The panel that carries all electrical devices of a solar combiner box. It is wired on the bench and then lowered into the box. Datum: its centre; x across, y up.

- Opening to pass: 240 × 239 mm.
- Held on four M6 welded studs at x = ±102, y = ±101. They may be up to 0.4 mm out of place.
- M4 fixings, tightened from the front only: device rail at x = ±75, y = -16; bar covers at x = ±6.3 and ±106.7, y = 82; earth bar at x = 9 and 81, y = -96.
- Behind it 8 mm is free.
- The earth bar's feet must make electrical contact with it.
- Load: about 1.5 kg of devices, and hands pushing on them.
- Inside a sealed box, but condensation is possible.
- 3,000 a year.

The earth bar needs bare metal under its feet, so paint is out. Galvanised sheet resists condensation and still conducts at the surface, with no finishing step.

The plate is flat, 230 × 224 × 2 mm, and passes the opening with 5 mm to spare at each side and 7.5 mm above and below. Laser cutting makes it in one step, with no tool to pay for.

Nobody can reach behind the plate once devices are on it. The eight M4 fixings therefore use clinch nuts pressed in from the back, in 5.4 mm holes cut to suit their shanks. The nuts stand 2 mm proud, well within the 8 mm that is free.

For the studs there are slots of 13 × 7 mm. An M6 stud has 0.5 mm of play each way in y, which covers the 0.4 mm scatter, and 3.5 mm each way in x. That makes it easier to lower a wired plate onto four studs at once. The corners are rounded to 3 mm.

CAD program (OpenSCAD, mm):

```openscad
// Mounting plate.

$fn = 96;

STRINGS = 6;
PLATE_W = 230;
PLATE_D = 224;
PLATE_T = 2;
PLATE_R = 3;
PLATE_SLOT = [13, 7];
PLATE_STUDS = [for (y = [-101, 101], x = [-102, 102]) [x, y]];
CLINCH = 5.4;  // hole for the shank of the plate's M4 clinch nuts
RAIL_Y = -16;
RAIL_SCREW_X = [-75, 75];
POLE = 18;
CLAMP_W = 9.5;
ROW_START = -((STRINGS + 4) * POLE + 4 * CLAMP_W) / 2;
CLAMP_POLES = [0, STRINGS, STRINGS + 2, STRINGS + 4];  // poles before each clamp
CLAMP_X = [for (i = [0:3]) ROW_START + (i + 0.5) * CLAMP_W + CLAMP_POLES[i] * POLE];
SURGE_X = (CLAMP_X[1] + CLAMP_X[2]) / 2;
BAR_Y = 82;
BAR_X = [-56.5, 56.5];
FOOT_X = [-50.2, 50.2];
EARTH_AT = [SURGE_X + POLE / 2, -96];
EARTH_FOOT_X = [-36, 36];
RAIL_SCREWS = [for (x = RAIL_SCREW_X) [x, RAIL_Y]];
SUPPORT_SCREWS = [for (x = BAR_X, foot = FOOT_X) [x + foot, BAR_Y]];
EARTH_SCREWS = [for (foot = EARTH_FOOT_X) [EARTH_AT[0] + foot, EARTH_AT[1]]];
PLATE_NUTS = concat(RAIL_SCREWS, SUPPORT_SCREWS, EARTH_SCREWS);

module rounded_rectangle(w, d, r) {
    offset(r = r)
        square([w - 2 * r, d - 2 * r], center = true);
}

// Slot along x, size = [overall length, width]
module slot(size) {
    hull()
        for (side = [-1, 1])
            translate([side * (size[0] - size[1]) / 2, 0])
                circle(d = size[1]);
}

module plate() {
    linear_extrude(height = PLATE_T)
        difference() {
            rounded_rectangle(PLATE_W, PLATE_D, PLATE_R);
            for (p = PLATE_STUDS)
                translate(p) slot(PLATE_SLOT);
            for (p = PLATE_NUTS)
                translate(p) circle(d = CLINCH);
        }
}

plate();
```
